Each damper of our model truck has a coil spring round its cylinder, and the spring's upper end needs a seat. The same seat must serve all four dampers, so we need 240,000 a year.

The cylinder is anodised aluminium, with a barrel 13 mm across. The seat goes on from below and stops against a shoulder: a 15.8 mm flange on the front dampers, a 16.5 mm spacer on the rear ones. The spacer clips on from the side, so its rim is open over about 12.5 mm. The spring is painted, 18 mm outside, of 1.3 mm wire, so 15.4 mm inside. It must stay centred and not rub on the barrel.

The spring pushes with up to 24 N, at full compression of the rear dampers. Expect grit, water and 0 to 40 °C. The seat comes off whenever a driver changes springs.

24 N on a small ring is a light load, so a plain PA6 moulding will do. It is also softer than the anodised or painted faces that it touches.

The seat has two steps. A flange, 19 mm across and 1.3 mm thick, lies between shoulder and spring and covers the whole end coil. The coil's mean diameter is 16.7 mm and the smaller shoulder reaches 15.8, so the flange overhangs by only 0.45 mm a side and hardly bends. At the rear spacer's opening it must bridge some 13 mm. About 7 of the 24 N fall there, and as a plain beam the flange alone would bear 7 × 13 / 8 = 11 N mm, or 14 MPa on its section of 2.9 x 1.3 mm. Moist PA6 yields at about 40 MPa, and the spigot stiffens the flange as well.

Below it a spigot, 15.1 mm across and 2 mm long, enters the spring with 0.3 mm of play and centres it. The bore is 13.2 mm, which slides over the barrel by hand. That leaves the spigot a wall of 0.95 mm, enough for a piece that only locates. With no undercut, it comes straight out of a two-part mould.

The part in FreeCAD (millimetres):

```python
"""Upper spring seat."""

import FreeCAD as App
import Part
from FreeCAD import Vector

CYLINDER_D = 13
SPRING_D = 18
SPRING_WIRE = 1.3
SEAT_T = 1.3

bore = CYLINDER_D + 0.2
height = SEAT_T + 2

seat = Part.makeCylinder((SPRING_D + 1) / 2, SEAT_T, Vector(0, 0, -SEAT_T))
spigot = Part.makeCylinder(
    (SPRING_D - 2 * SPRING_WIRE - 0.3) / 2, height, Vector(0, 0, -height)
)
hole = Part.makeCylinder(bore / 2, height + 2, Vector(0, 0, -height - 1))

result = seat.fuse(spigot).cut(hole).removeSplitter()
Part.show(result)
```
